A press's sliding bed runs on two of these rails, 600 a year. Taking x from the rear end and heights from the rail's mid-height, a trolley travels 450 mm inside it: a 10 mm plate, 38 mm high, with bearings 35 mm in diameter and 32 mm across their outer faces, and steering pads 40 mm across. The front bearings roll 21 mm below mid-height; the rear ones hold the bed down by running against a surface 21 mm above it. The plate rises out through the top, never further back than x = 366. A roller, 32 × 15 mm on a 12 mm bolt, sits at x = 916, 3.5 mm low. Buffers sit on 8 mm cross pins at x = 32, at mid-height, and x = 883, 6 mm low. Pressing puts 1.4 kN at x = 378 and 1.1 kN at x = 916; a plate welded to the inner side holds the rail up to x = 185.

The trolley needs a floor and a roof 42 mm apart and sides that guide 40 mm pads. A 50 × 50 × 4 square tube gives all of these at once, with 1 mm of play at each pad.

Bending is worst where the welded plate ends: 1.4 × 193 + 1.1 × 731 = 1070 Nm. On 9.8 cm³ that is 109 MPa. S355 leaves a factor of three.

The tube is sawn to 940 mm, which leaves 24 mm beyond the axis of the roller's bolt. A 16 mm slot is milled in the top wall from the front end back to x = 360, 6 mm behind the rearmost place where the plate rises. It clears the 10 mm plate by 3 mm a side, more than the pads' play, and leaves 8 mm of roof over each rear bearing. The rear part stays closed, where bending is greatest.

Three holes are drilled across both walls: two of 8 mm for the buffer pins and one of 12.1 mm for the roller's bolt.

The model, in CadQuery:

```python
"""Track. Lies along x, its rear end at x = -650 and its mid-height at z = 0; the trolley's blade runs in the slot."""

import cadquery as cq

BEAM = 50
BEAM_WALL = 4
BEAM_R = 6
BASE_REAR, BASE_FRONT = -650, 290
SLOT_X, SLOT_W, SLOT_R = -290, 16, 3
HINGE = (-562, 932)
REACH = 522
BED_X = 350
BED_IN, TRAVEL = HINGE[0] + REACH - BED_X, 450
TROLLEY = (-565, -190)
ROLLER_D = 35
AXLE_Z = BEAM_WALL + (ROLLER_D - BEAM) / 2
BEARER_X, BEARER = 266, (12, 32, 15)  # a track roller in each mouth bears the blade wherever the bed stands
BUFFER_D = 26
STOP_PIN_D = 8
STOP_AT = [(BED_X + BED_IN + TROLLEY[0] - BUFFER_D / 2, 0), (BED_X + BED_IN + TRAVEL + TROLLEY[1] + BUFFER_D / 2, -6)]


def square_tube(size, wall, radius, length):
    inner = size - 2 * wall
    bore = cq.Workplane("YZ").rect(inner, inner).extrude(length).edges("|X").fillet(radius - wall)
    return cq.Workplane("YZ").rect(size, size).extrude(length).edges("|X").fillet(radius).cut(bore)


def make_beam(length):
    return square_tube(BEAM, BEAM_WALL, BEAM_R, length)


TRACK_HOLES = [*[(*at, STOP_PIN_D) for at in STOP_AT], (BEARER_X, AXLE_Z, BEARER[0] + 0.1)]

slot = (
    cq.Workplane("XY")
    .center(BASE_FRONT, 0)
    .rect(2 * (BASE_FRONT - SLOT_X), SLOT_W)
    .extrude(BEAM)
    .edges("|Z")
    .fillet(SLOT_R)
)

track = make_beam(BASE_FRONT - BASE_REAR).translate((BASE_REAR, 0, 0)).cut(slot)
for x, z, d in TRACK_HOLES:
    track = track.cut(cq.Workplane("XZ").center(x, z).circle(d / 2).extrude(BEAM, both=True))

result = track
```
